Please design the turning ring of a steering bearing; it carries a drive wheel under a vehicle.

Heights are from the plate it sits on. That plate has eight M8 threads on a 150 circle, the first at 0°, and two 6 mm dowels, 8 mm proud, at radius 75 and at 22.5° and 157.5°. Their spacing scatters by 0.05 between pieces. The fixed outer ring has a 182 bore and its underside is 6 mm up. A strip with a 1.5 mm foot seals against that underside; another strip rubs on your top face, 24 mm up, at 174 diameter.

Forty 10 mm balls run on a 180 circle, 15 mm up, 0.04 play. They go in after the rings are together, through an opening that a plug 11.96 across and 24.7 long closes, at -157.5°, with a 4 mm pin at radius 73. An M6 grease nipple must be reachable from the bore. The plate's 110 mm opening for cables must stay clear.

Load 15 kN, tilt 870 N m. 600 a year.

The ring is turned from 42CrMo4 tube, 128 mm bore, 178 outside and 24 high, with a hardened and ground race of two 5.3 mm arcs that the balls touch at 45°; the outer ring has the other two.

The M8 counterbores are 8.3 mm deep, so the 8 mm screw heads lie just below the top face. The counterbores' walls end about 2.7 mm behind the race. Their floor corners have a 0.5 mm radius, since the hardened layer is close.

One dowel has a round 6 mm hole. The other has a slot 6.04 wide and 7.04 long that points at the first, so a 0.05 mm error in spacing still goes together while the ring can't turn.

The balls enter by a 12 mm radial hole at -157.5°, midway between two screws. The pin's hole comes up from below, where the plate then shuts it in. The nipple's thread leads by a 3 mm way straight into the race.

The part in FreeCAD (millimetres):

```python
"""Inner ring."""

import math
import FreeCAD as App
import Part
from FreeCAD import Vector

TIGHT = 0.02  # off a hole's diameter round a pressed pin, N7
DOWEL_PLAY, DOWEL_TRAVEL = 0.04, 1  # across and along the slot that takes the second dowel of a pair
LEAD = 0.5  # lead-in chamfer
PITCH = {3: 0.5, 4: 0.7, 5: 0.8, 6: 1, 8: 1.25, 10: 1.5}
CORE = {3: 2.5, 4: 3.3, 5: 4.2, 6: 5, 8: 6.8, 10: 8.5}
CLEAR = {3: 3.4, 4: 4.5, 5: 5.5, 6: 6.6, 8: 9, 10: 11}
COUNTERBORE = {4: 7.5, 5: 9.5, 6: 11, 8: 14.5}
RING_H = 24
RING_STEP = 6
RING_BOLTS = 8
INNER_BORE, INNER_D, INNER_PCD, INNER_M = 128, 178, 150, 8
RING_DOWEL, RING_DOWEL_AT = 6, (22.5, 157.5)
RACE_PCD = 180
BALL_D = 10
RACE_PLAY = 0.04
RACE_R = 0.53 * BALL_D  # four arcs, two in each ring, each touched by the ball at 45 degrees
RACE_OFFSET = RACE_R - (BALL_D + RACE_PLAY) / 2
RACE_Z = (RING_H - RING_STEP) / 2  # above the outer ring's underside
STRIP_W = 1.5
STRIP_DEEP = 2
PLUG_D = 12
PLUG_AT = -157.5
PLUG_PIN = 4
PLUG_PIN_R = 73
NIPPLE_AT, NIPPLE_M, GREASE_WAY = -112.5, 6, 3
UP, DOWN = Vector(0, 0, 1), Vector(0, 0, -1)


def polar(r, angle, z=0):
    return Vector(r * math.cos(math.radians(angle)), r * math.sin(math.radians(angle)), z)


def bolt_circle(pcd, count, start=0, z=0):
    return [polar(pcd / 2, start + k * 360 / count, z) for k in range(count)]


def half_section(*corners):
    """Section of a turned piece, from corners (diameter, z) or (diameter, z, chamfer)."""
    at, points = [Vector(c[0] / 2, 0, c[1]) for c in corners], []
    for k, corner in enumerate(corners):
        sides = (at[k - 1], at[(k + 1) % len(at)])
        points += [at[k] + (side - at[k]).normalize() * corner[2] for side in sides] if len(corner) > 2 else [at[k]]
    return Part.Face(Part.makePolygon(points + points[:1]))


def hole(d, depth, at, way):
    return Part.makeCylinder(d / 2, depth, at, way)


def drill_depth(m, thread):
    return thread + math.ceil(2.5 * PITCH[m])


def blind_thread(m, thread, at, way):
    return [hole(m, thread, at, way), hole(CORE[m], drill_depth(m, thread), at, way)]


def counterbored(m, through, deep, at):
    return [hole(CLEAR[m], through, at, DOWN), hole(COUNTERBORE[m], deep, at, DOWN)]


def dowel_slot(d, dowels):
    """Face of the slot round the second of two dowels. It points at the first, which locates in a round hole."""
    way = (dowels[1] - dowels[0]).normalize()
    r = (d + DOWEL_PLAY) / 2
    side = Vector(-way.y, way.x, 0) * r
    a, b = dowels[1] - way * (DOWEL_TRAVEL / 2), dowels[1] + way * (DOWEL_TRAVEL / 2)
    outline = [
        Part.LineSegment(a - side, b - side),
        Part.Arc(b - side, b + way * r, b + side),
        Part.LineSegment(b + side, a + side),
        Part.Arc(a + side, a - way * r, a - side),
    ]
    return Part.Face(Part.Wire([piece.toShape() for piece in outline]))


def race_section(z):
    shift = RACE_OFFSET / math.sqrt(2)
    tip = math.sqrt(RACE_R**2 - shift**2) - shift  # from the middle to where two arcs meet

    def point(r, angle):
        p = polar(r, angle)
        return Vector(RACE_PCD / 2 + p.x, 0, z + p.y)

    arcs = [Part.Arc(point(tip, a), point(RACE_R - RACE_OFFSET, a + 45), point(tip, (a + 90) % 360))
            for a in (0, 90, 180, 270)]
    return Part.Face(Part.Wire([arc.toShape() for arc in arcs]))


RING_SCREWS = bolt_circle(INNER_PCD, RING_BOLTS, z=RING_H)
RING_DOWELS = [polar(INNER_PCD / 2, a) for a in RING_DOWEL_AT]
RING_DOWEL_DEEP = 9
NIPPLE_THREAD = 8
INNER_SINK = INNER_M + 0.3
SINK_CORNER = 0.5

race, groove = RACE_Z + RING_STEP, INNER_D - 2 * STRIP_DEEP
ring = half_section((INNER_BORE, 0, LEAD), (INNER_D, 0, LEAD), (INNER_D, RING_STEP - STRIP_W), (groove, RING_STEP - STRIP_W), (groove, RING_STEP),
                    (INNER_D, RING_STEP), (INNER_D, RING_H, 0.3), (INNER_BORE, RING_H, 1)).revolve(Vector(0, 0, 0), UP, 360)
ring = ring.cut(race_section(race).revolve(Vector(0, 0, 0), UP, 360))
for screw in RING_SCREWS:
    for tool in counterbored(INNER_M, RING_H, INNER_SINK, screw):
        ring = ring.cut(tool)
floors = [edge for edge in ring.Edges
          if isinstance(edge.Curve, Part.Circle)
          and math.isclose(2 * edge.Curve.Radius, COUNTERBORE[INNER_M], abs_tol=1e-6)
          and abs(edge.CenterOfMass.z - (RING_H - INNER_SINK)) < 0.01]
ring = ring.makeFillet(SINK_CORNER, floors)
ring = ring.cut(hole(RING_DOWEL, RING_DOWEL_DEEP, RING_DOWELS[0], UP))
ring = ring.cut(dowel_slot(RING_DOWEL, RING_DOWELS).extrude(UP * RING_DOWEL_DEEP))
ring = ring.cut(hole(PLUG_D, INNER_D / 4, polar(INNER_D / 2 + 1, PLUG_AT, race), polar(-1, PLUG_AT)))  # the balls go in here
ring = ring.cut(hole(PLUG_PIN - TIGHT, race, polar(PLUG_PIN_R, PLUG_AT), UP))
nipple, outward = polar(INNER_BORE / 2 - 1, NIPPLE_AT, race), polar(1, NIPPLE_AT)
for tool in blind_thread(NIPPLE_M, NIPPLE_THREAD + 1, nipple, outward):
    ring = ring.cut(tool)
ring = ring.cut(hole(GREASE_WAY, INNER_D / 4, nipple, outward))

result = ring
Part.show(result)
```
